The fixed part of a tiny brushless motor holds its bearings and stator on one axis. Take z = 0 at the mounting face; mm.
- Mounting: a seat 1.4 thick, with three M1.4 × 3 screws from below on a 6.6 circle at 0, 120 and 240 degrees. Pairs of 1 mm pins, 0.9 high, stand 3.65 from the axis and 2.3 to each side, at 60, 180 and 300 degrees.
- Two ball bearings, 4 outside and 2 wide, at z = 0 to 2 and 4.1 to 6.1.
- Stator: bore 4.85, from z = 2.5 to 4.5, glued on. Its windings hang down to z = 1.9, and three leads leave at 180 degrees.
- The magnets turn only 0.2 outside the stator, at 60,000 rpm.
- Thrust 0.6 N upward, torque up to 10 mN·m in a throttle step. Warm and open to room air.
- 80,000 a year.

A 0.2 mm air gap decides how this part is made. Both bearing seats and the stator's tube must share one axis, so they are turned in a single chucking, from aluminium, which also carries heat from the stator to the flange.

The bearing seats are 3.99 mm, 0.01 under the bearing, and a 3.3 mm land between them stops each one at its depth. The tube is 4.8 mm outside. That leaves 0.4 mm of wall round a bearing and 0.05 mm on diameter for glue under the stator. A 5.1 mm shoulder ends at z = 2.5 and sets the stator's height.

The flange is 1.6 mm thick: a 3 mm screw through a 1.4 mm seat fills exactly that much thread, and the windings still clear it by 0.3 mm. Three flats, 3.1 mm from the axis, fit between the pins with 0.05 mm to spare. The flat at 180 degrees lets the leads out.

CAD program (CadQuery, mm):

```python
"""Motor base."""

import cadquery as cq

MOTOR_PCD = 6.6
BEARING_D = 4
BEARING_W = 2
LAND_D = 3.3
BEARING_SEAT_D = BEARING_D - 0.01
FLANGE_D = 9.6
FLANGE_T = 1.6
FLANGE_FLAT = 3.1
MOTOR_THREAD = 1.4
TUBE_D, TUBE_TOP, SHOULDER_D, LEAD_IN = 4.8, 6.1, 5.1, 0.1
STACK_Z = 2.5


def turned(profile):
    """A body of revolution about z from its (radius, z) corners."""
    return cq.Workplane("XZ").polyline(profile).close().revolve(360, (0, 0, 0), (0, 1, 0))


seat, land, lead = BEARING_SEAT_D / 2, LAND_D / 2, LEAD_IN
base = turned([(seat + lead, 0), (FLANGE_D / 2, 0), (FLANGE_D / 2, FLANGE_T), (SHOULDER_D / 2, FLANGE_T), (SHOULDER_D / 2, STACK_Z), (TUBE_D / 2, STACK_Z),
               (TUBE_D / 2, TUBE_TOP - lead), (TUBE_D / 2 - lead, TUBE_TOP), (seat + lead, TUBE_TOP), (seat, TUBE_TOP - lead), (seat, TUBE_TOP - BEARING_W),
               (land, TUBE_TOP - BEARING_W), (land, BEARING_W), (seat, BEARING_W), (seat, lead)])

# three flats leave a lobe for each screw and a way out for the leads
flats = cq.Workplane("XY").polarArray(FLANGE_FLAT + 2, 60, 360, 3).rect(4, FLANGE_D).extrude(FLANGE_T)
screws = cq.Workplane("XY").polarArray(MOTOR_PCD / 2, 0, 360, 3).circle(MOTOR_THREAD / 2).extrude(FLANGE_T)

result = base.cut(flats).cut(screws)
```
